Two vacuum gauges sit on a block on top of a glass lifter's boom, behind a sheet guard. The boom is a box with 10 mm walls, and another section slides inside it, so its top may not be drilled here. This part gives block and guard something to be screwed to.

Along the boom, from the block's middle:

- Block: two M8 × 16 screws through its 8 mm foot, on the centre line, 42 before and behind.
- Guard: two M8 × 12 screws through its 3 mm foot, 270 ahead, 25 to each side. The foot ends 28 ahead of them.
- Boom: its top is flat for 68 across, then curves down at a 30 mm radius. A welded seam runs along the middle of the flat.
- Load: 1.5 kg of gauges and fittings, and a 200 N knock on the guard, 183 above its foot and 45 from its screws.

150 a year, outdoors.

Threads need depth, and the boom can't give it. The block's screws reach 16 − 8 = 8 mm and the guard's 12 − 3 = 9 mm, so a plate of 10 mm holds both and keeps their tips off the boom.

One plate under both saves a second piece to place and weld, and sets the guard's distance from the gauges in the cutting. It runs from 65 mm behind the block's middle to 305 ahead, 370 in all.

At 72 mm wide it covers the boom's flat and ends 2 mm past it on each side, where the curve has dropped less than 0.1 mm. Each side then takes a plain fillet weld. The boom's seam is ground flush under the plate first, or the plate would rock on it.

The knock pulls hardest on the guard's screws when it comes from behind and tips the guard over the front edge of its foot, 28 from them: 200 × 183 / 28 = 1.3 kN together, little for two M8.

S355, the same as a boom of structural steel would be, so it welds without special care. Laser cut with 10 mm corners, then tapped in four places.

The model, in CadQuery:

```python
"""Guard pad. x runs ahead along the boom, with the block's middle at x = 95; z = 0 is the boom's top."""

import cadquery as cq

GUARD_X = 320
GUARD_PAD = (30, 400, 10)
GAUGE_X = 95
GUARD_SCREWS, GAUGE_SCREWS = [(GUARD_X + 45, y) for y in (-25, 25)], [(GAUGE_X + x, 0) for x in (-42, 42)]


front, end, t = GUARD_PAD
pad = (
    cq.Workplane("XY")
    .center((front + end) / 2, 0)
    .rect(end - front, 72)
    .extrude(t)
    .edges("|Z")
    .fillet(10)
)
holes = cq.Workplane("XY").pushPoints(GUARD_SCREWS + GAUGE_SCREWS).circle(8 / 2).extrude(t)

result = pad.cut(holes)
```
